Each clamping arm of a curtain robot is drawn down by two long springs, which would buckle if left free. This part keeps them straight and takes their upper ends. In mm from the spring box's centre on the body's side: x outward, y across, z up.

- Springs: 6.8 inside, 84 free, working from 55.9 down to 24.9 long; axes x −4.8, y ±4.95; upper ends at z 28.5; 25 N each at most.
- Box inside: y ±9.5, z ±29.8, floor x −9.4. Cover ribs at x 4.5.
- Arm: 6.5 wide, x 0.2 to 4.3, passing upward at y 0.
- Slider: stopped at z 28.5 with 100 N. Its feet have slots 1.8 wide out to x −2.4, and out to x −1.4 over their lowest 1.5. Its lowest point is z −29.8.
- Springs and slider must go into the box together, already squeezed.
- 200,000 a year.

A bar with two long blades answers every point. The 1.3 mm bar lies against the box's end wall, so that wall takes the springs' push and the 100 N stop load. It is notched 7.3 mm wide for the arm.

Each blade is 1.3 mm thick, 5.3 mm wide and runs about 58 mm down through its spring. It sits off the spring's axis, which leaves room for a 0.9 mm hook on one edge. Blade and hook together are 6.2 mm wide, so the 6.8 mm coil still threads over them.

Once the slider is pressed up the blades and shifted sideways, its feet rest on the hooks. Springs, slider and guide then stay together until the box takes over.

Acetal lets the coils slide along the blades. The mould parts in the plane of the springs' axes, and the blades taper both ways from it.

CAD program (CadQuery, mm):

```python
"""Spring guide. Both springs are threaded on its blades, where they can't buckle. The slider squeezes them and is shifted behind the hooks: then all four go into the box as one pack."""

import math
import cadquery as cq

DRAFT = 0.6  # degrees, the least on deep moulded walls
SLOPE = math.tan(math.radians(DRAFT))
SEAM = 0.1
SHANK_W = 6.5
BOX_Y, BOX_Z, BOX_DEEP, BOX_FLOOR, BOX_WALL, BOX_END_WALL = 10.8, 31.8, 10.4, 1, 1.3, 2
ROOM_Y, ROOM_Z = BOX_Y - BOX_WALL, BOX_Z - BOX_END_WALL
SLIDE_PLAY = 0.2
ARM_WAY = SHANK_W / 2 + 0.4
SLIDER_OUT = 4.3
SPRING_X, SPRING_Y = -4.8, 4.95  # two springs side by side for each arm
GUIDE_T, BLADE_T, BLADE_IN, BLADE_OUT = 1.3, 1.3, SPRING_X - 3.1, SPRING_X + 2.2  # the springs' guide: a bar and two blades
HOOK = 1
HOOK_H = 1.2
BOTH = (1, -1)

half, top, tip = ROOM_Y - SLIDE_PLAY - 0.05, ROOM_Z + SPRING_X * SLOPE, 0.2 - ROOM_Z
blade_low, blade_high = tip - 1, top - GUIDE_T / 2

part = (
    cq.Workplane("YZ", origin=(SPRING_X, 0, 0))
    .pushPoints([(side * SPRING_Y, (blade_low + blade_high) / 2) for side in BOTH])
    .rect(BLADE_T, blade_high - blade_low)
    .extrude(SPRING_X - BLADE_IN, both=True, taper=DRAFT)
)

# the blades' edges, with point and hook
hook = HOOK_H - ROOM_Z
outline = (
    cq.Workplane("XZ")
    .polyline([
        (BLADE_IN, top), (BLADE_IN, tip + 0.8), (BLADE_IN + 0.8, tip), (BLADE_OUT + HOOK - 0.3, tip), (BLADE_OUT + HOOK, tip + 0.3),
        (BLADE_OUT + HOOK, hook), (BLADE_OUT, hook), (BLADE_OUT, top),
    ])
    .close()
    .extrude(BOX_Y, both=True)
)
part = part.intersect(outline)

for end in (BOX_FLOOR - BOX_DEEP + SLIDE_PLAY, SLIDER_OUT):  # the bar, which the cover's rails hold down
    bar = (
        cq.Workplane("YZ", origin=(SPRING_X, 0, 0))
        .center(0, top - GUIDE_T / 2)
        .rect(2 * half, GUIDE_T)
        .extrude(end - SPRING_X, taper=DRAFT)
    )
    part = part.union(bar)

arm_gap = (
    cq.Workplane("XY")
    .box(SLIDER_OUT - SEAM, 2 * ARM_WAY, GUIDE_T, centered=(False, True, False))
    .translate((SEAM, 0, top - GUIDE_T))
)
part = part.cut(arm_gap)

result = part
```
